In the car end of a portable 230 V charger, this contact joins one 6 mm² stranded core to a 6 mm pin in the car's inlet. Two are used per charger, 60,000 a year.

All lengths run from a shoulder in the insulating nose.
- Ahead of the shoulder the nose's bore is 9.56 mm wide, narrowing to 8.9 mm at 31.7 mm, where a lip with a 7.4 mm hole ends it. Its edge at the shoulder is flared to 9.9 mm, over 0.4 mm of length.
- Behind the shoulder is an 11.4 mm counterbore. A retainer stops the contact 2.2 mm back; its hole for the wire end is 6.3 mm.
- Carry 32 A continuously.
- Accept 24 mm of pin. Start to grip 3.5 to 4.5 mm behind the contact's tip: earth grips at 1.3 mm, the pilot at 9.9 mm.
- Plugging all five wired contacts takes under 80 N, about 16 N each.
- Let no water past into the wiring chamber. Outdoor use, -25 to +40 °C.

The contact has to be a spring and a conductor at once, so I turn it from chromium copper and silver-plate it.

Two crossed slits, 0.6 mm wide and 23 mm long, make four fingers. A short land of 5.82 mm bore grips the 6 mm pin, so each finger opens 0.09 mm. At the root that gives 3 × 120,000 × 1.0 × 0.09 / 17.3², about 110 MPa, which hardened chromium copper stands easily. Behind the land the bore opens to 6.2 mm, clear of the pin. The fingers' 22.6 mm² carries 32 A at 1.4 A/mm².

The first 3 mm is a plain guide, 6.33 mm wide. A 12° cone follows and touches the pin 3.8 mm behind the tip, between earth and pilot.

An 11 mm collar, 2 mm thick, sits between shoulder and retainer. Just ahead of it a groove with a 7.1 mm root takes a 1.5 mm O-ring, squeezed about 19%. The metal there is solid, so water can't pass through the middle. The crimp barrel is 6 mm outside and 3.6 mm inside.

The model, in FreeCAD:

```python
"""Power socket. Its tip points to +z, and the nose's shoulder, from which the brief measures, is at z = -4."""

from math import radians, tan
import FreeCAD as App
import Part
from FreeCAD import Vector

WALL = 3
BARREL, BARREL_BORE, BARREL_L = 6, 3.6, 12  # crimp barrel for 6 mm2
NOSE_L = 34.5
WELL_DEPTH = 35.5
FLOOR, TUBE_END = NOSE_L - WELL_DEPTH, NOSE_L - 5.5  # floor of the nose's well, and front end of the nose's tube round this contact
TUBE_LIP = 1.3
POWER = dict(guide=3, bore=5.82, relief=6.2, body=8.4, root=7.1, collar=11, barrel=BARREL, wire=BARREL_BORE)
BLANK = POWER | dict(bore=POWER["relief"])  # L2 and L3 have no wires: they seal their ways, and don't grip the pins
SOCKET_TIP = TUBE_END - TUBE_LIP - 0.2
SOCKET_FLOOR, RELIEF_END, SOCKET_LAND, SLIT_W, SLIT_ROOT = 1, 3, 2.7, 0.6, 4.5
LEAD_L = 1.2
LEAD_ANGLE = 12
ORING_GROOVE = 2
SOCKET_SEAT = FLOOR - WALL
SOCKET_BACK = -6
SOCKET_END = SOCKET_BACK - BARREL_L


def turn(*profile):
    """A body of revolution about z from (radius, z) corners."""
    points = [Vector(r, 0, z) for r, z in profile]
    half = Part.Face(Part.makePolygon(points + points[:1]))
    return half.revolve(Vector(0, 0, 0), Vector(0, 0, 1), 360)


def shifted(spots, by):
    return [(x + by[0], y + by[1]) for x, y in spots]


kind = POWER

body, root, collar, barrel, bore = (kind[k] / 2 for k in ("body", "root", "collar", "barrel", "bore"))
tip, lead_in = SOCKET_TIP, SOCKET_TIP - kind["guide"]
socket = turn((0, tip), (body, tip), (body, SOCKET_SEAT), (collar, SOCKET_SEAT), (collar, SOCKET_BACK),
              (barrel, SOCKET_BACK), (barrel, SOCKET_END), (0, SOCKET_END))
sink = body - 0.4
socket = socket.cut(turn((0, tip), (sink, tip), (bore, tip - (sink - bore)), (bore, SOCKET_FLOOR), (0, SOCKET_FLOOR)))
socket = socket.cut(Part.makeCylinder(kind["wire"] / 2, SOCKET_BACK - 2 - SOCKET_END, Vector(0, 0, SOCKET_END)))
socket = socket.cut(turn(*shifted([(root, 0), (collar, 0), (collar, ORING_GROOVE), (root, ORING_GROOVE)], (0, SOCKET_SEAT))))
if kind is not BLANK:
    guide = bore + LEAD_L * tan(radians(LEAD_ANGLE))
    socket = socket.cut(turn((0, tip), (guide, tip), (guide, lead_in), (bore, lead_in - LEAD_L), (0, lead_in - LEAD_L)))
    socket = socket.cut(Part.makeCylinder(kind["relief"] / 2, lead_in - SOCKET_LAND - RELIEF_END, Vector(0, 0, RELIEF_END)))
    slit = Part.makeBox(2 * collar, SLIT_W, tip - SLIT_ROOT, Vector(-collar, -SLIT_W / 2, SLIT_ROOT))
    for angle in (0, 90):
        socket = socket.cut(slit.rotated(Vector(0, 0, 0), Vector(0, 0, 1), angle))

result = socket.removeSplitter()
Part.show(result)
```
